Background: a leg of a small walking robot, between the hip servo that it carries and the ankle. Heights are from the ankle axis, which runs fore and aft.
- The hip servo stands behind this part with its flat front, 12.2 mm wide, against it. An ear 12.2 mm wide and 2.5 mm thick reaches forward over it, underside 30.8 mm up. The ear's hole, for a vertical 2 mm tapping screw 8 mm long with a 4.5 mm head, is 2.6 mm ahead of the servo's front.
- The ankle's horn lies on the front: a 6.9 mm hub reaches 3 mm back on the axis, and its arm takes a 2 mm tapping screw 12.5 mm up.
- The sole rolls about the ankle axis, its top 6.1 mm away.
- A blocked ankle puts 0.16 N m into the leg, and a leg held against its hip servo the same about the vertical; a hand on the robot adds 10 N down.
- 800 a year, indoors.

The ear's screw runs along the leg, where a laser can't make a round hole. So I cut a slot 1.5 mm wide and 7 mm long down from the ear's seat, and the 2 mm screw bites into both its walls. Its axis is 0.4 mm inside the front face, and a held leg pulls it back with 160 / 6.1 = 26 N.

The ear itself sits in a 12.4 x 2.7 mm slot under two hooks, with a 5.2 mm gap for the screw's head. The head is 15.2 mm wide, which leaves walls of 1.4 mm. A blocked ankle pulls on one with about 160 / 12.2 = 13 N, or 3 MPa. That pull is at least 0.8 mm off the wall's middle, so bending adds 13 x 0.8 / (3 x 1.4² / 6) = 11 MPa. The 14 MPa together is over half of the 23 MPa or so at which thin MDF breaks in bending. Both weak spots are to be proved by stalling the servos.

The plate is 3 mm MDF, as thick as the hub is long. Its lower end has a 5.35 mm radius and clears the sole by 0.75 mm, with 1.8 mm of wood beside the 7.1 mm hub hole.

The model, in build123d:

```python
"""Leg plate. About the ankle axis. The hip servo's ear sits in the head, its screw bites into the slot below, and its case bears on the back."""

from build123d import *

SHEET = 3                                   # MDF, painted red before it is cut
PILOT = 1.5                                 # for the 2 mm tapping screws through the servo's ear and the horn's arm
LEG_L, LEG_W = 30.8, 10.7                   # ear seat to ankle axis
HEAD_W, HEAD_UP, HEAD_DOWN, HEAD_R = 15.2, 5.4, 2.8, 0.8
EAR_SLOT_W, EAR_SLOT_H, HOOK_GAP = 12.4, 2.7, 5.2
SCREW_SLOT_L = 7
HUB_HOLE = 7.1
TIE_X = 12.5                                # the screw through the ankle horn's arm

with BuildPart() as part:
    with BuildSketch():
        Circle(LEG_W / 2)
        Rectangle(LEG_W, LEG_L, align=(Align.CENTER, Align.MIN))
        with Locations((0, LEG_L - HEAD_DOWN)):
            RectangleRounded(HEAD_W, HEAD_UP + HEAD_DOWN, HEAD_R, align=(Align.CENTER, Align.MIN))
        with Locations((0, LEG_L)):
            Rectangle(EAR_SLOT_W, EAR_SLOT_H, align=(Align.CENTER, Align.MIN), mode=Mode.SUBTRACT)
            Rectangle(HOOK_GAP, HEAD_UP, align=(Align.CENTER, Align.MIN), mode=Mode.SUBTRACT)
            Rectangle(PILOT, SCREW_SLOT_L, align=(Align.CENTER, Align.MAX), mode=Mode.SUBTRACT)
    extrude(amount=SHEET)
    Hole(HUB_HOLE / 2)
    with Locations((0, TIE_X)):
        Hole(PILOT / 2)

result = part.part
```
